Tray for 12 kg of electronics in a mobile robot's cabinet, wired outside and lowered in. Sizes: x forward, y across from the centreline.
- Opening: x −342 to 89, y ±337.5. A rim juts in at the front, from (89, ±171) to (22, ±76), with ears to x 56 at y ±150.
- It rests on M5 standoffs at x −318 and 70, y ±197 and ±319, 9.5 above the floor.
- A driver must reach the cabinet's M6 mounting screws at x −308 and 30, y ±110.
- Cables rise through a 60 mm floor hole at (−20, 0).
- Units, each on two M4 screws from above: (−297/17, −185), (−312/−78, 232), (−58/66, 270), (−282/−138, 90), (−282/−138, 0), (−42/42, 205), (−45, 60/164), (−98, ±42), (−104, 59/133).
- Jolts from driving; 100 a year.

The wired tray has to pass the opening, so its outline comes first. It is 660 × 421 mm, which leaves 7.5 mm at each side and 2 mm at the front. A notch in the front edge, back to x 18, clears the jutting rim by 4 mm. The same notch lays open the two front mounting screws. The rear two are reached through 22 mm holes.

It is laser-cut from 3 mm 5052-H32, light for its area. Twelve kilograms between standoffs nearly 400 mm apart would make a flat sheet bounce. The two long edges are therefore folded up by 22 mm. The rear fold runs the whole width; the front one stands only on either side of the notch. They stiffen the tray across only. From front to rear it stays a flat sheet, which 12 kg spread over it bends by about 1 mm; the units' M4x10 screws end 4 mm below it, and the 5.5 mm left above the floor is room for three times that in a jolt. Eight standoffs carry the tray.

The underside is out of reach once the tray is in, so the units' screws go into self-clinching M4 nuts, in 5.4 mm holes. The hole for the cables is 60 mm, like the one in the floor, which leaves 8 mm of metal in front of it. An 80 mm hole, 10 mm wider all round, would run 2 mm past the notch's edge, and so open into the notch by a 25 mm gap with a sharp point on each side, next to the cables.

The part in build123d (millimetres):

```python
"""Cabinet tray."""

from functools import cache
from itertools import accumulate
from math import atan2, degrees, dist, radians, tan
from build123d import *

DUCT_X = -20
UNITS = {"Track drive": (130, 96, 34), "Main contactor": (56, 44, 58), "Main fuse": (64, 26, 26), "Branch fuses": (50, 44, 26), "Drive fuses": (50, 44, 26), "Charge fuse": (46, 22, 20),
         "Radio receiver": (46, 28, 14), "Computer": (220, 170, 62), "Arm controller": (300, 230, 150), "Router": (110, 80, 26), "Converter 24 V": (130, 76, 36), "Converter 12 V": (130, 76, 36),
         "CAN converter": (70, 40, 22), "Terminal block": (90, 40, 30), "Lidar interface": (70, 50, 26), "Load fuses": (60, 36, 26)}
UNIT_EAR = 14
TRAY_UNITS = [("Arm controller", -140, -185, 0), ("Computer", -195, 232, 0), ("Router", 4, 270, 0), ("Converter 24 V", -210, 90, 0), ("Converter 12 V", -210, 0, 0),
              ("CAN converter", 0, 205, 0), ("Terminal block", -45, 112, 90), ("Lidar interface", -98, 0, 90), ("Load fuses", -104, 96, 90)]
RAIL_Y = 110
CAB_Z = (407, 602)
CAB_PORT = 60
PLINTH_Y = 188
PLINTH_SCREW_X = (-308, 30)
DRIVER_HOLES = (14, 22)  # over the cabinet's mounting screws: in its floor, and in the tray
TRAY_X, TRAY_Y, TRAY_T, TRAY_FLANGE = (-334, 87), 330, 3, 22
TRAY_NOTCH = [(18, 122), (48, 168), (TRAY_X[1] - 9, 185)]  # it passes the jutting rim on its way in, and bares the front mounting screws
TRAY_STANDOFF = (7.1, 12, 6.5)
TRAY_SCREWS = [(x, way * y) for x in (-318, 70) for y in (PLINTH_Y + 9, TRAY_Y - 11) for way in (-1, 1)]  # the inner ones stand beside the walls of the channel under the cabinet's floor
TRAY_Z = CAB_Z[0] + TRAY_STANDOFF[1]
CLEAR = {3: 3.4, 4: 4.5, 5: 5.5, 6: 6.6, 8: 9, 10: 11}
CLINCH = {3: (4.2, 6.3, 1.5), 4: (5.4, 7.9, 2), 5: (6.4, 8.7, 2)}  # self-clinching nuts: hole, body, height


def outline(points, cut=fillet):
    """A closed outline through (x, y) or (x, y, size): a corner with a size is rounded, or chamfered."""
    if sum(a[0] * b[1] - a[1] * b[0] for a, b in zip(points, [*points[1:], points[0]])) < 0:
        points = points[::-1]
    with BuildSketch() as shape:
        Polygon(*[p[:2] for p in points], align=None)
        for x, y, size in (p for p in points if len(p) > 2):
            cut(shape.vertices().sort_by_distance((x, y, 0))[0], size)
    return shape.sketch


def both_sides(half):
    """An outline's points on +x, then their mirror images."""
    return [*half, *[(-p[0], *p[1:]) for p in half[::-1]]]


def slab(sketch, low, high, at=Location(), mode=Mode.ADD):
    extrude(at * Pos(0, 0, low) * sketch, high - low, mode=mode)


def pierce(d, points):
    """Round holes in a sketch."""
    with Locations(*points):
        Circle(d / 2, mode=Mode.SUBTRACT)


def runs_of(path):
    """How far along a bent sheet's section each corner lies."""
    return [0, *accumulate(dist(a, b) for a, b in zip(path, path[1:]))]


def on_sheet(path, x, run):
    """The place of a blank's point (x, run) on the bent sheet; z points into the metal."""
    runs = runs_of(path)
    k = max(i for i in range(len(path) - 1) if runs[i] <= run)
    heading = degrees(atan2(path[k + 1][1] - path[k][1], path[k + 1][0] - path[k][0]))
    return Pos(x, *path[k]) * Rot(heading, 0, 0) * Pos(0, run - runs[k], 0)


def fold(blank, path, t, radius=None):
    """Bends a blank, drawn as (x, run), along a section (y, z). The metal lies left of the path; radius is the inside one."""
    runs, radius = runs_of(path), radius or t
    headings = [degrees(atan2(b[1] - a[1], b[0] - a[0])) for a, b in zip(path, path[1:])]
    turns = [0, *[(b - a + 180) % 360 - 180 for a, b in zip(headings, headings[1:])], 0]
    setback = [(radius + t * (a > 0)) * tan(radians(abs(a) / 2)) if a else -20 for a in turns]
    for k in range(len(headings)):
        low, high = runs[k] + setback[k], runs[k + 1] - setback[k + 1]
        at = on_sheet(path, 0, runs[k]) * Pos(0, -runs[k], 0)
        slab(blank & outline([(-2000, low), (2000, low), (2000, high), (-2000, high)]), 0, t, at)
        if turns[k + 1]:
            axis = Axis((0, high, radius + t if turns[k + 1] > 0 else -radius), (1 if turns[k + 1] > 0 else -1, 0, 0)).located(at)
            for strip in (blank & outline([(-2000, runs[k + 1]), (2000, runs[k + 1]), (2000, runs[k + 1] + 0.01), (-2000, runs[k + 1] + 0.01)])).faces():
                box = strip.bounding_box()
                revolve(at * (Plane.XZ.offset(-high) * outline([(box.min.X, 0), (box.max.X, 0), (box.max.X, t), (box.min.X, t)])), axis, abs(turns[k + 1]))


def unit_holes(name):
    return [(way * (UNITS[name][0] + UNIT_EAR) / 2, 0) for way in (-1, 1)]


def unit_screws(units):
    return [tuple((Pos(x, y) * Rot(0, 0, angle) * Pos(*hole)).position)[:2] for name, x, y, angle in units for hole in unit_holes(name)]


PLINTH_SCREWS = [(x, y) for x in PLINTH_SCREW_X for y in (-RAIL_Y, RAIL_Y)]
TRAY_PATH = [(TRAY_X[0], TRAY_Z + TRAY_FLANGE), (TRAY_X[0], TRAY_Z), (TRAY_X[1], TRAY_Z), (TRAY_X[1], TRAY_Z + TRAY_FLANGE)]


@cache
def make_cabinet_tray():
    """Its two long edges are folded up, which stiffens it across.

    The brief's x runs along Y here, and its y along -X. The underside lies at z = 419, the cabinet's floor at 409.5.
    """
    on_tray = lambda points: [(-y, TRAY_FLANGE + x - TRAY_X[0]) for x, y in points]
    with BuildSketch() as blank:
        add(outline(both_sides([(TRAY_Y, 0, 6), (TRAY_Y, runs_of(TRAY_PATH)[-1], 6)])))
        pierce(CLEAR[5], on_tray(TRAY_SCREWS))
        add(outline(both_sides(on_tray([*TRAY_NOTCH, (TRAY_X[1] + 2 * TRAY_FLANGE, TRAY_NOTCH[-1][1])]))), mode=Mode.SUBTRACT)
        pierce(DRIVER_HOLES[1], on_tray(PLINTH_SCREWS[:2]))
        pierce(CLINCH[4][0], on_tray(unit_screws(TRAY_UNITS)))
        pierce(CAB_PORT, on_tray([(DUCT_X, 0)]))  # no wider than the floor's, to keep metal between it and the notch
    with BuildPart() as tray:
        fold(blank.sketch, TRAY_PATH, TRAY_T)
    return tray.part


result = make_cabinet_tray()
```
